- Covers the gap in the roof of a demolition robot's body, above the electrics and a cylinder, between two hoods.
- Datum: on the gap's middle line, 1.5 mm ahead of its rear edge, in the roof's plane, which falls 5° toward the front; x forward.
- The hoods' edges lie at y = ±221, and the rear cover's edge at x = -1.5. Both are 3 mm sheet, and the surfaces should line up within 5 mm.
- Two frame plates, 20 mm thick and centred on y = ±160, carry it from x = 0 to about 470.
- Ahead of the plates the arm's slot opens.
- A support for the supply cable can be fitted as an option. It needs a 40 mm opening at x = 75, y = 0.
- Rain, dust and falling rubble; removed for service.
- 100 a year.

The gap is flat, so the panel is too: one laser-cut blank of S235, without bends or welding. It is cheap to replace when rubble has dented it.

At 3 mm it matches the neighbouring sheets. The hoods are slightly curved, and its flat surface stays within 4 mm of theirs. It is 523 × 436 mm, which leaves a 3 mm seam to each hood. That is enough for paint and for a hood that sits slightly off.

Four M8 screws hold it, through 9 mm holes at x = 46 and 426 on the middle of the two frame plates. The plates carry it along most of its length, so a blow is passed to them and the free span is only the 300 mm between them. The front edge runs about 55 mm past the plates to shelter what lies under it; its corners are rounded to 20 mm.

The 40 mm hole for the cable support is cut in every panel, so there is only one version. Left open on a robot without the support, it would let rain and dust fall onto what the panel should shelter. So a push-in plug of EPDM rubber, for a 40 mm hole in 3 mm sheet, is bought with each panel and pressed in from above wherever the support is not fitted. It is pulled out again if the support is added later.

The model, in OpenSCAD:

```openscad
// Roof panel.

$fn = 96;

CLEAR_M8 = 9;
SKIN_T = 3;
SEAM = 3;
SLOT_HALF = 215;
RIM_T = 6;
WALL_Y = SLOT_HALF + RIM_T;
HOOD_REAR = -666;
ROOF_FRONT = -140;
ROOF_SCREWS = [-620, -240];
CHEEK_Y = 150;
CHEEK_T = 20;
REAR_R = 5;
FRONT_R = 20;
EPS = 0.01;

function both_sides(points) = [for (p = points, side = [1, -1]) [p[0], side * p[1]]];

module holes(points, diameter) {
    for (p = points)
        translate([p[0], p[1], -EPS])
            cylinder(d = diameter, h = SKIN_T + 2 * EPS);
}

module panel() {
    half_width = WALL_Y - SEAM;
    hull()
        for (side = [1, -1]) {
            translate([SEAM + REAR_R, side * (half_width - REAR_R)])
                circle(r = REAR_R);
            translate([ROOF_FRONT - HOOD_REAR - FRONT_R, side * (half_width - FRONT_R)])
                circle(r = FRONT_R);
        }
}

ROOF_HOLES = both_sides([for (x = ROOF_SCREWS) [x - HOOD_REAR, CHEEK_Y + CHEEK_T / 2]]);

difference() {
    linear_extrude(height = SKIN_T)
        panel();
    holes(ROOF_HOLES, CLEAR_M8);
    holes([[75, 0]], 40);  // socket of the optional cable guide; a rubber plug shuts it where there is none
}
```
